With a load center's main breaker off, its two supply terminals are still live. Each needs a guard that an electrician can pull off to wire the terminal and push back over the cable.

- Terminal: an aluminium block 17 x 17 mm, top 29 mm above its base, which is the datum. An 11.5 mm bore runs straight through it, centred at 14.25 mm, and the cable enters from one end only.
- Each of the two faces with the bore has a groove 0.9 mm deep, from 21.5 to 25 mm, sloped at its upper edge.
- An M10 clamp screw in the top stands proud on thick cable.
- The breaker case encloses the block up to 7 mm. Above that, its walls stand at least 0.7 mm off the two sides without a bore, up to 31 mm, and 3.6 mm off the bored face where no cable enters, up to 22 mm.
- A test probe must reach the terminal with the guard on; a finger must not.
- No tools; flame-retardant; 200,000 a year.

The guard is a cap with two legs, one down each bored face. An arch in each leg, 12.5 mm wide, straddles the cable. The thickest, 2/0 AWG, is about 13.5 mm over its insulation, so there the insulation must end 3 mm short of the block, and the arch straddles the bare conductor. Both legs are alike, so the guard goes on either way round and after wiring.

Each leg carries a 0.7 mm barb for the block's groove. The barb's lower flank is long and gentle and its upper one short, so the guard pushes on easily, stays on, and still pulls off by hand. The legs are 1.3 mm thick to spring, and flare at the foot to find the block.

Two ribs under the roof land on the block's top. They hold the roof 5 mm above it, so the screw may stand that far proud. Two slots of 12 x 2.8 mm in the roof admit a probe but not a finger.

The guard is 17 mm wide, to fit between the case walls. These keep fingers off its two open sides, and the wall at the end without a cable covers the empty arch. Polycarbonate suits legs that flex each time the guard is taken off. The mould parts through the middle, and slides form the slots and arches.

The model, in CadQuery:

```python
"""Lug barrier. Straddles the wire, either way round, and snaps into the lug's grooves. Its probe slots are closed at both ends"""

import cadquery as cq

DRAFT = 0.6
LUG_WIDE, LUG_HIGH, LUG_BORE, LUG_BORE_Z = 17, 29, 11.5, 14.25  # for 4 to 2/0 AWG
NOSE_Y = 62
SILL = 7
GUARD, GUARD_ROOF, GUARD_BARB, GUARD_GROOVE = 1.3, (34, 35.5), 0.7, (21.5, 24.4, 25)


def guard_slots():
    start = GUARD_ROOF[0] - 0.2
    return (
        cq.Workplane("XY", origin=(0, 0, start))
        .rarray(1, 5.2, 1, 2)
        .rect(12, 2.8)
        .extrude(NOSE_Y - start)
        .edges("|Z")
        .fillet(1.3)
    )


def guard_arch():
    half = LUG_BORE / 2 + 0.5
    crown = LUG_BORE_Z + half
    return (
        cq.Workplane("XZ")
        .workplane(offset=-LUG_WIDE)
        .polyline([(-half - 0.3, 0), (half + 0.3, 0), (half, crown), (-half, crown)])
        .close()
        .extrude(2 * LUG_WIDE)
        .edges("|Y and >Z")
        .fillet(half - 0.5)
    )


inner, foot, barb = LUG_WIDE / 2 + 0.1, SILL + 0.3, LUG_WIDE / 2 - GUARD_BARB
outer, (under, top), (low, ramp, high) = inner + GUARD, GUARD_ROOF, GUARD_GROOVE
reach = LUG_WIDE / 2
buried = under + 0.3  # the leg and the rib run up into the roof

roof = (
    cq.Workplane("YZ")
    .moveTo(-outer, under)
    .lineTo(outer, under)
    .lineTo(outer, top - 1)
    .threePointArc((outer - 1 + 0.5**0.5, top - 1 + 0.5**0.5), (outer - 1, top))
    .lineTo(1 - outer, top)
    .threePointArc((1 - outer - 0.5**0.5, top - 1 + 0.5**0.5), (-outer, top - 1))
    .close()
    .extrude(reach, taper=DRAFT)
)

leg = (
    cq.Workplane("YZ")
    # wall
    .polyline([(inner + 0.7, foot), (outer, foot), (outer, buried), (inner, buried), (inner, foot + 2.5)])
    .close()
    .extrude(reach, taper=DRAFT)
    # flared foot, its outer slope carried on through the wall
    .polyline([(inner + 0.7, foot), (outer + 0.7, foot),
               (inner, foot + 2.5 + GUARD * 2.5 / 0.7), (inner, foot + 2.5)])
    .close()
    .extrude(reach, taper=DRAFT)
    # barb, rooted in the wall
    .polyline([(barb, ramp - 0.4), (2 * inner - barb, 2 * low - ramp + 0.4),
               (2 * inner - barb, 2 * high - ramp), (barb, ramp)])
    .close()
    .extrude(reach, taper=DRAFT)
)

rib = (
    cq.Workplane("YZ")
    .polyline([(7 - GUARD, LUG_HIGH), (7, LUG_HIGH), (7, buried), (7 - GUARD, buried)])
    .close()
    .extrude(reach, taper=DRAFT)
)

guard = (
    roof
    .union(leg)
    .union(leg.mirror("XZ"))
    .union(rib)
    .union(rib.mirror("XZ"))
    .mirror("YZ", union=True)
    .cut(guard_slots())
    .cut(guard_arch())
)

result = guard
```
